At the tail of a toy bee, three small coloured lamps flash behind a window. They stand 7 mm apart on a board whose face lies 8.9 mm inside the tail's end face. Please design the window. It should break their light into many spots that can be seen from the side as well as from behind.

Take the window's axis as z, outward, with zero on the end face. The tail is two shells that close round the window from above and below. Together they form a round hole 35.8 mm across in a wall about 1.1 mm thick. Behind it stands a rib at z -2.85 with a 33.6 mm opening. Between wall and rib there is room 37.6 mm across.

The window may stand out by 12 mm. It will be dropped on hard floors and must stay in under a 90 N pull. We build 200,000 toys a year, one window in each.

The window has to be clear, survive drops and scatter light, so it is moulded in polycarbonate from a polished cavity.

It is a cap 35.6 mm across that stands out 9.5 mm, so it also shows from the side. Its outside is cut by 37 planes that touch a sphere of 21.4 mm radius, 15.5 degrees apart in a six-sided pattern. Each facet bends the light of each lamp its own way. The inside is a smooth sphere, which keeps the wall near even: 1.5 mm at the middle of a facet, about 1.8 mm at its corners, and up to 2.2 mm where the outermost facets meet the rim.

The shells close round it, so a plain flange holds it. The flange is 37.2 mm across and 1.2 mm thick and lies between wall and rib. It overlaps the hole by 0.7 mm all round, about 80 mm², so a 90 N pull bears on it with 1.1 MPa.

All faces draw along the axis, and the mould needs no slide.

The part in build123d (millimetres):

```python
"""Tail dome. A cap of six-sided facets that splits the light of the lamps into spots. Its axis is z."""

from math import cos, hypot, radians, sin, sqrt, tan
from build123d import *

WALL = 1.5  # the cap, at the middle of a facet
THIN = 1.2  # ribs and small mouldings
DRAFT = 0.75
SLOPE = tan(radians(DRAFT))
GAP = 0.1  # between mouldings that stand still
DOME_D, DOME_H, DOME_FLANGE_D, FACET = 35.6, 9.5, 37.2, 15.5  # facet: degrees from one to the next
ON_END = (Align.CENTER, Align.CENTER, Align.MIN)


def post(at, d, root, tip, mode=Mode.ADD, plane=Plane.XY, draft=True):
    """A boss or hole square to the plane, d across at its tip."""
    with Locations(Plane(plane.from_local_coords((*at, root)), plane.x_dir, plane.z_dir * (1 if tip > root else -1))):
        if draft:
            Cone(d / 2 + abs(tip - root) * SLOPE, d / 2, abs(tip - root), align=ON_END, mode=mode)
        else:
            Cylinder(d / 2, abs(tip - root), align=ON_END, mode=mode)


sphere = ((DOME_D / 2) ** 2 + DOME_H**2) / (2 * DOME_H)
centre = Vector(0, 0, DOME_H - sphere)
with BuildPart() as dome:
    post((0, 0), DOME_D - 0.3, -THIN - GAP, DOME_H + 1)
    for a in range(-3, 4):
        for b in range(max(-3, -3 - a), min(3, 3 - a) + 1):
            u, v = radians(FACET) * (a + b / 2), radians(FACET) * b * sqrt(3) / 2
            away = hypot(u, v) or 1e-9
            way = Vector(sin(away) * u / away, sin(away) * v / away, cos(away))
            split(bisect_by=Plane(centre + way * sphere, z_dir=way), keep=Keep.BOTTOM)
    post((0, 0), DOME_FLANGE_D, -2 * THIN - GAP, -THIN - GAP, draft=False)
    inner, bore = sphere - WALL, DOME_D / 2 - WALL - 0.2
    with BuildSketch(Plane.XZ):
        with BuildLine():
            rim = (bore, centre.Z + sqrt(inner**2 - bore**2))
            Polyline((0, DOME_H - WALL), (0, -3), (bore + 0.1, -3), rim)
            RadiusArc(rim, (0, DOME_H - WALL), -inner)
        make_face()
    revolve(axis=Axis.Z, mode=Mode.SUBTRACT)

result = dome.part
```
